This piece is the foot of a column in a free-standing hoist gantry, indoors on a concrete slab.

Measured from the column's centre:
1. It carries a 120 mm square tube, welded on, with a 10 mm rib standing out 80 mm from the middle of each side.
2. Four M16 floor anchors stand on a 300 mm square.
3. The fitter must be able to level the column from above on an uneven slab, using M12 screws.
4. When the hoist hits its end stop, the column pushes with 950 N, 3.12 m above the foot, in either direction.
5. Liquid must not stay inside the tube.
6. 800 are needed a year.

The stop force gives 950 x 3.12 = 3.0 kN m at the floor. Over a 300 mm lever, two anchors pull with about 5.0 kN each. At the tube's face, 90 mm from the anchors, a 350 mm wide plate 20 mm thick sees 9.9 kN x 90 / 23,300 mm³ = 38 MPa, even without help from the ribs. At 10 mm thick it would be about 150 MPa.

The plate is laser-cut from S235, which welds readily to the tube. A 350 mm square leaves 25 mm outside each anchor's centre. The anchor holes are 20 mm, to forgive drilling errors in concrete.

Four M12 threads on a 200 mm square take the levelling screws. They lie between the ribs, where a spanner reaches them. They only set the plate level: U-shaped steel shims round each anchor must then fill the gap, and the screws be backed off until they clear the concrete, before the anchor nuts are tightened. On the screws alone the lever would shrink from 300 to 250 mm, the two anchors would pull with 5.9 kN each, and each M12 tip would press on the concrete with over 50 MPa and dig in. A 30 mm hole in the middle drains the tube.

The model, in CadQuery:

```python
"""Base plate."""

import cadquery as cq

SIDES = (-1, 1)


def corners(x, y):
    return [(i * x, j * y) for j in SIDES for i in SIDES]


BASE, BASE_T, BASE_DRAIN = 350, 20, 30
ANCHORS, ANCHOR_HOLE = corners(150, 150), 20  # M16 anchors on a 300 square
BASE_HOLES, BASE_TAP = corners(100, 100), 12

plate = (
    cq.Workplane("XY")
    .box(BASE, BASE, BASE_T, centered=(True, True, False))
    .edges("|Z")
    .fillet(5)
    .faces(">Z")
    .workplane(origin=(0, 0, BASE_T))
    .hole(BASE_DRAIN)
    .pushPoints(ANCHORS)
    .hole(ANCHOR_HOLE)
    .pushPoints(BASE_HOLES)
    .hole(BASE_TAP)
)

result = plate
```
